Incubator shelves slide on pairs of these supports, which hang between two uprights without tools and can be moved in 30 mm steps; each incubator has six, so 12,000 are needed a year. The uprights are of 1 mm sheet with 8 mm holes, 400 mm apart from front to rear, and the chamber's wall lies 9 mm behind their faces; the shelf's 6 mm side rod runs with its axis 5.5 mm in front of those faces, and the lowest pair instead carries a floor plate with 1 mm thick lips that come within 3 mm of them. A shelf holds 12 kg and may be drawn out 200 mm without tipping, when the middle of an even load is only 7.5 mm behind the front holes, and everything must stand ethanol and a 121 °C autoclave.

A drawn shelf is almost balanced on the support's front end, so a load set further forward would tip it. The support must therefore hold the rod down as well as up. I use one strip of 1.5 mm 304, laser-cut and bent, with no grease or moving part to suffer in the autoclave.

Its 10 mm ledge reaches past the rod's far side at 8.5 mm. The upper edge is folded over into a hem that ends 7 mm above the ledge, 1 mm over the rod. The floor plate's lips slide into the same gap.

A hook at each end has a 4.2 mm neck with 1.5 mm barbs above and below. At 7.2 mm high it passes the 8 mm hole, then catches behind it whether pressed down or lifted. To free it, the user lifts the rail about 1.7 mm and pulls. 

Both ends are alike, so one part serves left and right.

The model, in build123d:

```python
"""Rail. x from the uprights' face into the chamber, z from the ledge. Its hem ends just over the shelf's side rod, so that a drawn shelf can't tip."""

from build123d import *

THICK_SHEET = 1.5
ROOM_D = 480
UPRIGHT_Y = (45, ROOM_D - 35)
HOLE_D = 8
LEDGE_W = 10
LEDGE_DROP = 16
RAIL_H = 23
HOOK_NECK = 4.2
HOOK_BARB = 1.5
ROD = 6
CUT = Mode.SUBTRACT


def bent(t, r, *corners):
    """Section of bent sheet: one face runs through the corners, the metal lies to its left; r inside the bends."""
    face = [Vector(c) for c in corners]
    left = [(b - a).normalized().rotate(Axis.Z, 90) for a, b in zip(face, face[1:])]
    back = [p + (m + n) * t / (1 + m.dot(n)) for p, m, n in zip(face, [left[0], *left], [*left, left[-1]])]
    with BuildSketch() as section:
        Polygon(*face, *reversed(back), align=None)
        for k, radius in enumerate(r if isinstance(r, tuple) else [r] * (len(face) - 2), 1):
            inside, outside = (back[k], face[k]) if left[k - 1].cross(left[k]).Z > 0 else (face[k], back[k])
            fillet(section.vertices().sort_by_distance(inside)[0], radius)
            fillet(section.vertices().sort_by_distance(outside)[0], radius + t)
    return section.sketch


def curl(r, t):
    """The upper half of a ring."""
    with BuildSketch() as half:
        Circle(r)
        Circle(r - t, mode=CUT)
        Rectangle(2 * r, r, align=(Align.CENTER, Align.MAX), mode=CUT)
    return half.sketch


t = THICK_SHEET
end, seat, hem = (UPRIGHT_Y[1] - UPRIGHT_Y[0] + t) / 2, LEDGE_DROP - HOLE_D / 2 + 0.15, (2 * t, RAIL_H - 2 * t)
with BuildPart() as rail:
    with BuildSketch(Plane.XZ):
        add(bent(t, t, (0, hem[1]), (0, -t), (LEDGE_W, -t)))
        with Locations(hem):
            add(curl(2 * t, t))
        with Locations((3 * t, ROD + 1)):
            Rectangle(t, hem[1] - ROD - 1, align=Align.MIN)
    extrude(amount=end - 4, both=True)
    with BuildSketch(Plane.XY.offset(seat)):
        add(bent(t, t, (-7, -end), (t, -end), (t, end), (-7, end)))
    extrude(amount=HOOK_NECK)
    with Locations(*[(-4.25, s * (end - t / 2), seat + HOOK_NECK / 2) for s in (-1, 1)]):
        Box(5.5, t, HOOK_NECK + 2 * HOOK_BARB)

result = rail.part
```
